Users level a 7.7 kg bench balance by turning a wheel at each corner with their fingers, which takes about 0.11 N m. The wheel turns an M8 x 25 hexagon-head screw, head 13 mm across flats and 5.3 mm high, whose thread points up into the base; the head's bearing face lies 8.8 mm above the bench, and a rubber pad 20 mm across and 1.5 mm thick sits under the wheel. The screw's axis is 15 mm inside the base's outer faces, and parts above the wheel begin 14 mm over the bench, of which levelling uses up to 2 mm. If someone leans 800 N on one corner, a single foot may carry 880 N with the balance's own weight. Spilled water and ethanol reach it. We need 8,000 a year.

At 8,000 a year I mould the wheel in PA6 directly over the screw's head. The hexagon then carries the turning torque without a press fit or glue. The hub is 21 mm across, which leaves 3 mm of plastic outside the head's corners and backs the whole pad.

Under the head lie 2 mm of plastic. At 880 N the head's 146 mm² presses on it with 6 MPa, which PA6 bears easily.

The wheel is 41.5 mm across, so it stands almost 6 mm out from the base and fingers can reach it. At that rim 0.11 N m takes about 5 N. Twenty-four flutes, 1 mm deep, give grip. They stop 2.5 mm below the top, which leaves a smooth upper rim.

The top is 11 mm above the bench, so 3 mm stay free for levelling. Six pockets from below keep the walls thin enough to cool evenly, with 1.6 mm ribs joining hub and rim.

CAD program (CadQuery, mm):

```python
"""Foot wheel."""

import cadquery as cq
from math import radians, tan

WHEEL_D, WHEEL_Z, WHEEL_TOP, FLUTE_TOP, FLUTES = 41.5, 1.5, 11, 8.5, 24
STUD_Z = 8.8
DRAFT = 1

tip_r = (WHEEL_D - 0.2) / 2
slope = tan(radians(DRAFT))
flute_h = FLUTE_TOP - WHEEL_Z

# Body, drafted both ways from the top of the flutes
wheel = (
    cq.Workplane("XZ")
    .polyline(
        [
            (0, WHEEL_Z),
            (tip_r, WHEEL_Z),
            (tip_r + flute_h * slope, FLUTE_TOP),
            (tip_r + (flute_h - 2.5) * slope, WHEEL_TOP),
            (0, WHEEL_TOP),
        ]
    )
    .close()
    .revolve(360, (0, 0), (0, 1))
)
wheel = wheel.faces(">Z").edges().fillet(2.2)
wheel = wheel.faces("<Z").edges().fillet(2)

flutes = (
    cq.Workplane("XY", origin=(0, 0, WHEEL_Z))
    .polarArray((WHEEL_D + 1) / 2, 180 / FLUTES, 360, FLUTES)
    .circle(3 / 2 + flute_h * slope)
    .extrude(flute_h, taper=DRAFT)
)

# Six pockets from below
pocket_section = (
    cq.Sketch()
    .circle(WHEEL_D / 2 - 2.8)
    .circle(10.5, mode="s")
    .parray(0, 0, 360, 3)
    .rect(WHEEL_D, 1.6, mode="s")
    .reset()
)
pockets = (
    cq.Workplane("XY", origin=(0, 0, WHEEL_Z))
    .placeSketch(pocket_section)
    .extrude(flute_h, taper=DRAFT)
)

# Foot stud: hexagon head below STUD_Z, shank up through the top
foot_stud = (
    cq.Workplane("XY", origin=(0, 0, STUD_Z))
    .polygon(6, 13 / cq.Vector(1, 0, 0).dot(cq.Vector(3**0.5 / 2, 0.5, 0)))
    .extrude(-5.3)
    .union(cq.Workplane("XY", origin=(0, 0, STUD_Z)).circle(4).extrude(25))
)

result = wheel.cut(flutes).cut(pockets).cut(foot_stud)
```
